This lever carries 35 A in a breaker and snaps between closed and open, 18 degrees apart, on a 3 mm pin, which is the datum. Seen closed, a contact strip 5 mm wide is brazed to its left edge, on a plane 1.8 mm left of the pin, with the contact's centre 27 mm below; the strip then turns right under the lever, 31.6 mm below the pin and rising to 31.1 mm; a copper braid joins 7 mm below the pin. A spring pushes with 40 N, on a 3.2 mm lever, on a 2 mm pin pressed in 9 mm to the right; its coils, 6.4 mm inside, reach over the lever's end. Rods 2 mm thick strike the lever from the left 10.5 mm below the pin, and from the right 12 mm below. At switching off, a 3.2 mm peg pushes it open from the left, 6.5 mm below. Open, it must rest on a stop 9 mm above the pin and hold a leaf contact shut 20 to 21 mm above, both on the left. The slot for it is 2.2 mm wide. 300,000 are needed yearly.

All the jobs lie in one plane, so one flat blank can do them: a leg down to the contact, a tail to the right for the spring, and a spur upward for stop and leaf. I blank it from 2 mm copper and silver-plate it.

The leg is 5 mm wide. Its 10 mm² carry 35 A at 3.5 A/mm²; at the seat of the contact strip it narrows to 4.3 mm and 4.1 A/mm². The spring's 40 N on 3.2 mm gives 4.7 N at the contact, and bends the leg with only about 13 MPa.

The spur is 4 mm wide and ends 24 mm above the pivot, past the leaf's contact. The tail is 6 mm wide round a 2.0 mm hole that grips the grooved pin. The pivot hole is 3.1 mm, so the arm turns freely.

Inner corners are rounded by 1 mm or more, which spares the punch.

CAD program (build123d, mm):

```python
"""Contact arm. Main contact; its spur closes the magnet's leaf while it stands open"""

from collections import namedtuple
from math import cos, radians, sin
from build123d import *

def polar(radius, angle, origin=(0, 0)):
    return origin[0] + radius * cos(radians(angle)), origin[1] + radius * sin(radians(angle))


POLE = 27
MID = POLE / 2
DRAFT = 0.6
PIVOT = (33, 66)
PIN_D = 3
ARM_Z = (12.5, 14.5)
ARM_SWING = 18
ARM_REACH, SPUR_REACH, SPUR_WIDE, STOP_ANGLE = 27, 22, 4, 108
TOGGLE_TAIL = (9, 0)
TOGGLE_PIN_D = 2
Magnet = namedtuple("Magnet", "x y long thick d sleeve core recess stroke seat end tip")
RELEASE = Magnet(x=25.8, y=55.5, long=38, thick=2, d=8, sleeve=9.4, core=14, recess=7, stroke=7, seat=30, end=42, tip=0.4)  # its striker runs free for 4.3
HORN_Z = (MID - 3, MID + 3)
FIXED = dict(path=[(RELEASE.x + 0.6, RELEASE.y + 2.6), (RELEASE.x + 0.6, 33.5), (21.2, 33.5), (17.3, 45)], thick=1.2, radius=1.2, z=(HORN_Z[0], 23))
TIP_X = RELEASE.x + FIXED["thick"]
MAIN_TIP_WIDE = 5
MAIN_TIP_THICK = 1.5
HORN_X = TIP_X + 2 * MAIN_TIP_THICK + 0.6 - PIVOT[0]
ARC_HORN = dict(path=[(HORN_X, 3.5 - ARM_REACH), (HORN_X, -32.3), (3, -31.6)], thick=1.2, radius=1.2, z=(MID - MAIN_TIP_WIDE / 2, MID + MAIN_TIP_WIDE / 2))


def shape(*corners):
    """A flat shape through its corners, (x, y) or (x, y, radius)."""
    with BuildSketch() as flat:
        Polygon(*[c[:2] for c in corners], align=None)
        for x, y, radius in [c for c in corners if len(c) == 3]:
            fillet(flat.vertices().sort_by_distance((x, y, 0))[0], radius)
    return flat.face()


def disc(centre, d):
    return Face(Wire.make_circle(d / 2, Plane((*centre, 0))))


def pad(shapes, start, end, slope=DRAFT, mode=Mode.ADD, plane=Plane.XY, true_at=None):
    """Extrudes flat shapes from one height to another; they narrow on the way by the draft."""
    way, solids = plane.z_dir * (1 if end > start else -1), []
    neutral = Plane(plane.offset(start if true_at is None else true_at).origin, z_dir=way)
    for flat in shapes if isinstance(shapes, list) else [shapes]:
        solid = Solid.extrude(plane.offset(start) * flat, way * abs(end - start))
        solids.append(solid.draft([f for f in solid.faces() if abs(f.normal_at().dot(way)) < 0.5], neutral, slope) if slope else solid)
    add(solids, mode=mode)


def pocket(shapes, start, end, slope=DRAFT, plane=Plane.XY):
    pad(shapes, start, end, slope, Mode.SUBTRACT, plane)


face, spur, tail, half = HORN_X + ARC_HORN["thick"] / 2, STOP_ANGLE - ARM_SWING, TOGGLE_TAIL[0], SPUR_WIDE / 2
on_spur = lambda along, across, r: (*polar(across, spur + 90, polar(along, spur)), r)
corners = [(-2.5, -4.5, 2), (-2.5, 7 - ARM_REACH, 1), (face, 4.5 - ARM_REACH, 1), (face, -4.5 - ARM_REACH, 1.4), (2.5, -3.9 - ARM_REACH, 1.5), (2.5, -3, 2),
           (tail + 3, -3, 2.95), (tail + 3, 3, 2.95), on_spur(3.5, -half, 2), on_spur(SPUR_REACH + half, -half, 1.9), on_spur(SPUR_REACH + half, half, 1.9), on_spur(4.5, half, 1.5),
           (-4, 1.8, 2), (-3.7, -0.5, 2)]
with BuildPart() as arm:
    pad(shape(*corners), 0, ARM_Z[1] - ARM_Z[0], 0)
    pocket([disc((0, 0), PIN_D + 0.1), disc(TOGGLE_TAIL, TOGGLE_PIN_D)], 0, 3, 0)

result = arm.part
```
